The side brushes of our cleaning robot each have a small upright gearcase. You design its lid, which also carries the motor. One lid must suit both sides of the robot: 600,000 a year.

Measure from the brush's spindle axis, with x toward the motor and z = 0 on the case's rim. The rim wraps three places: a radius of 14.6 mm round the spindle, 17.7 mm round x = 14.75, and a blunt end at x = 39.8, whose two corners have a radius of 6 mm round x = 33.75, y = ±7.5. The motor stands on top at x = 32.75. It is 32 mm across and weighs 45 g, with a 6.4 mm nose, 1.4 mm high, and two M2.5 holes at y = ±8.5, tapped 4 mm deep; the screws are 5 mm long.

A fixed gear pin of 2 mm ends 1.4 mm above the rim at x = 14.75. Its gear turns close under the lid, and may carry a gate mark at 4.5 mm radius. Screws of 2.9 mm pass at x = 24, y = ±19.5 into the chassis. When a brush jams, the pin sees about 12 N.

The lid has to hold motor, pin and case in line. A flat ABS plate, 2.4 mm thick, does this with holes from one tool, and its shape is symmetrical about the motor's line, so it fits left and right.

It covers the case's rim exactly. Two ears at x = 24 take the 2.9 mm screws through 3.2 mm holes, so the same screws clamp lid and case to the chassis.

The motor's nose centres in a hole of 6.6 mm, which sets the distance between the gears. Its screws come from below through 2.7 mm holes, and with 5 mm of length they reach 2.6 mm into the motor.

The gear pin's free end enters a blind hole of 2.05 mm, 1.5 mm deep. Even if the lid took the whole 12 N, the pressure over 1.4 mm of pin would be 4.3 MPa. Round this hole a ring-shaped groove, 0.5 mm deep and 2.6 mm wide, lets the gear's gate mark pass.

CAD program (FreeCAD, mm):

```python
"""Brush lid. x and y are as in the brief, but z is measured from the floor: the case's rim is at z = 30.6, and the lid's top at 33."""

import math
import FreeCAD as App
import Part
from FreeCAD import Vector

RELIEF = 0.5                                    # room for a gate's vestige
SIDES = (-1, 1)                                 # toward -y and +y, across the motor's line
CLEAR = 3.2
PINION = (0.5, 12, 0.3)
BRUSH_WHEEL, BRUSH_PINION, SPINDLE_GEAR = (0.5, 60, -0.3), (0.5, 11, 0.35), (0.5, 48, -0.35)
PIN_D = 2


def centres(a, b):
    return a[0] * (a[1] + b[1]) / 2


BRUSH_STAGE = centres(BRUSH_PINION, SPINDLE_GEAR)
BRUSH_MOTOR_X = BRUSH_STAGE + centres(PINION, BRUSH_WHEEL)
BRUSH_CASE_Z, BRUSH_LID_Z, BRUSH_EAR = (20.5, 30.6), 33, (24, 19.5)
BRUSH_MOTOR, BRUSH_MOTOR_SCREW = (32, 19.5, 2, 6.4), 8.5                 # 500 size


def wrap(circles, z):
    """A face at height z whose outline wraps the circles (x, y, r), given anticlockwise."""
    def spot(circle, angle):
        x, y, r = circle
        return Vector(x + r * math.cos(angle), y + r * math.sin(angle), z)

    # directions from the centres to the points where the straight sides touch
    ways = [math.atan2(b[1] - a[1], b[0] - a[0]) - math.acos((a[2] - b[2]) / math.dist(a[:2], b[:2]))
            for a, b in zip(circles, circles[1:] + circles[:1])]
    edges = []
    for k, circle in enumerate(circles):
        turn = (ways[k] - ways[k - 1]) % math.tau
        start, middle, end = [spot(circle, ways[k - 1] + turn * t) for t in (0, 0.5, 1)]
        edges.append(Part.Arc(start, middle, end).toShape())
        edges.append(Part.LineSegment(end, spot(circles[(k + 1) % len(circles)], ways[k])).toShape())
    return Part.Face(Part.Wire(edges))


def hole(at, d, z0, z1):
    return Part.makeCylinder(d / 2, z1 - z0, Vector(at[0], at[1], z0))


WEB_GATE, RACE_W = (0, 4.5), 2.6                # the gears that run on pins are gated on their webs, off the hubs' running faces


def gate_race(at, face):
    """A shallow ring in the wall that a gear's gate faces, which clears its vestige"""
    d, floor = 2 * WEB_GATE[1], face + RELIEF
    return hole(at, d + RACE_W, face, floor).cut(hole(at, d - RACE_W, face, floor))


BRUSH_CASE = [(0, 0, 14.6), (BRUSH_STAGE, 0, 17.7), (BRUSH_MOTOR_X + 1, -7.5, 6), (BRUSH_MOTOR_X + 1, 7.5, 6), (BRUSH_STAGE, 0, 17.7)]


def brush_ears(z0, z1):
    length, width = 6.6, 2 * BRUSH_EAR[1] + 6.6
    ears = Part.makeBox(length, width, z1 - z0, Vector(BRUSH_EAR[0] - length / 2, -width / 2, z0))
    return ears.makeFillet(3.2, [e for e in ears.Edges if abs(e.Length - (z1 - z0)) < 1e-6])


z0, z1 = BRUSH_CASE_Z[1], BRUSH_LID_Z
lid = wrap(BRUSH_CASE, z0).extrude(Vector(0, 0, z1 - z0))
lid = lid.fuse(brush_ears(z0, z1)).removeSplitter()

cuts = [hole((BRUSH_STAGE, 0), PIN_D + 0.05, z0, z0 + 1.5), hole((BRUSH_MOTOR_X, 0), BRUSH_MOTOR[3] + 0.2, z0, z1)]
cuts += [hole((BRUSH_EAR[0], way * BRUSH_EAR[1]), CLEAR, z0, z1) for way in SIDES]
cuts += [hole((BRUSH_MOTOR_X, way * BRUSH_MOTOR_SCREW), 2.7, z0, z1) for way in SIDES]
cuts.append(gate_race((BRUSH_STAGE, 0), z0))
lid = lid.cut(cuts).removeSplitter()

result = lid
Part.show(result)
```
